Background: the battery deck of a hexacopter also closes the top of its hub and ties six arm roots together.

Requirements, from the hub centre with the nose towards -y:
- Take M3 screws at six roots, spaced 60° from +x at radius 104 mm. Each root has screws at ±15 mm radially and at 0 and ±15.5 mm across.
- Take M4 strap anchors at x = ±30.5 and ±95 mm, y = ±30 mm.
- Carry three batteries, 50 × 130 mm, centred at x = 0 and ±61 mm, and let their leads through to the electronics below.
- Cover a camera board that reaches y = -137 mm.
- Bear 50 N of payload, 100 N upward on a strap loop, which stands on the two anchors at one x and loads each with 50 N, and 935 N in plane at a root.
- Survive rain. Quantity: 500 a year.

Most of the load is in plane, and the payload is small. An unbroken 2 mm disc supported at 89 mm radius, on the inner screws, would see only about 5 MPa from 50 N. There is room for windows: beside them, 50 N at an anchor foot gives 50 × 55 / 20 = 138 MPa, below yield.

The deck is 2 mm 5052-H32 sheet, laser cut, tumbled so that its edges don't chafe leads or straps, and anodised. Four windows of 18 × 28 mm lie under the side batteries. The centre battery has one of 21 × 16 mm and one of 28 × 24 mm. All have 3 mm corners. But all six lie wholly under the batteries, and the nearest stops 7 mm short of a battery's end, so the leads can't get through them. A seventh window with the same corners, 28 × 20 mm at x = 0, y = 91 mm, lets the leads through. It starts 16 mm behind the centre battery and leaves 15 mm of metal to the nearest screw hole.

Root holes are 3.4 mm and anchor holes 4.5 mm. The edge is scalloped 10 mm deep between the side lobes and their neighbours, where no screw needs metal. The nose tongue reaches 139 mm and covers the camera board. The outline is the same fore and aft.

The part in CadQuery (millimetres):

```python
"""Upper plate."""

from math import cos, radians, sin, tan
import cadquery as cq

ARM_ANGLES = range(0, 360, 60)
PLATE_T = 2
HUB_R = 125
LOBE_W = 44
SCALLOP_DEPTH = 10
NOTCH_Y = 111
TONGUE_Y = 139
TONGUE_ROOT_W = 60
TONGUE_TIP_W = 54
PLATE_CORNER_R = 3
M3_CLEAR = 3.4
M4_CLEAR = 4.5
WINDOW_R = 3
SIDE_WINDOW = (18, 28)
SIDE_WINDOW_X = 58
SIDE_WINDOW_Y = 28.5
CENTRE_WINDOWS = ((0, 21, 16), (46, 28, 24), (91, 28, 20))  # y, width, length; the last lets the battery leads through
BOLT_ROW_PITCH = 30
BOLT_PITCH = 15.5
SADDLE_L = 42
PAD_PITCH = 61
LOOP_OUTER_X = 95
LOOP_SPAN = 60
ROOT_R = HUB_R - SADDLE_L / 2
BOLT_SPOTS = [(x * BOLT_ROW_PITCH / 2, y * BOLT_PITCH) for x in (-1, 1) for y in (-1, 0, 1)]
LOOP_XS = (-LOOP_OUTER_X, -PAD_PITCH / 2, PAD_PITCH / 2, LOOP_OUTER_X)
LOOP_FEET = [(x, side * LOOP_SPAN / 2) for x in LOOP_XS for side in (-1, 1)]


def turned(x, y, angle):
    """A point of the arm along +x, carried round the hub."""
    a = radians(angle)
    return (x * cos(a) - y * sin(a), x * sin(a) + y * cos(a))


def root_spot(angle, spot):
    return turned(ROOT_R + spot[0], spot[1], angle)


ROOT_HOLES = [root_spot(angle, spot) for angle in ARM_ANGLES for spot in BOLT_SPOTS]


def hub_blank():
    """The outline and the root screw holes."""
    step = ARM_ANGLES.step
    side_corner = (HUB_R, LOBE_W / 2)
    near_corner = turned(HUB_R, -LOBE_W / 2, step)
    far_corner = turned(HUB_R, LOBE_W / 2, step)
    notch = (far_corner[0] - (far_corner[1] - NOTCH_Y) / tan(radians(step)), NOTCH_Y)
    half_step = radians(step / 2)
    scallop_r = HUB_R * cos(half_step) + LOBE_W / 2 * sin(half_step) - SCALLOP_DEPTH
    quarter = (
        cq.Workplane("XY")
        .moveTo(HUB_R, 0)
        .lineTo(*side_corner)
        .threePointArc(turned(scallop_r, 0, step / 2), near_corner)
        .lineTo(*far_corner)
        .lineTo(*notch)
        .lineTo(TONGUE_ROOT_W / 2, NOTCH_Y)
        .lineTo(TONGUE_TIP_W / 2, TONGUE_Y)
        .lineTo(0, TONGUE_Y)
        .lineTo(0, 0)
        .close()
        .extrude(PLATE_T)
    )
    half = quarter.union(quarter.mirror("YZ"))
    return (
        half.union(half.mirror("XZ"))
        .edges("|Z")
        .fillet(PLATE_CORNER_R)
        .faces(">Z")
        .workplane(origin=(0, 0, 0))
        .pushPoints(ROOT_HOLES)
        .hole(M3_CLEAR)
    )


side_windows = (
    cq.Workplane("XY")
    .rarray(2 * SIDE_WINDOW_X, 2 * SIDE_WINDOW_Y, 2, 2)
    .rect(*SIDE_WINDOW)
    .extrude(PLATE_T)
    .edges("|Z")
    .fillet(WINDOW_R)
)
plate = hub_blank().cut(side_windows)

for y, width, length in CENTRE_WINDOWS:
    window = (
        cq.Workplane("XY")
        .center(0, y)
        .rect(width, length)
        .extrude(PLATE_T)
        .edges("|Z")
        .fillet(WINDOW_R)
    )
    plate = plate.cut(window)

plate = (
    plate.faces(">Z")
    .workplane(origin=(0, 0, 0))
    .pushPoints(LOOP_FEET)
    .hole(M4_CLEAR)
)

result = plate
```
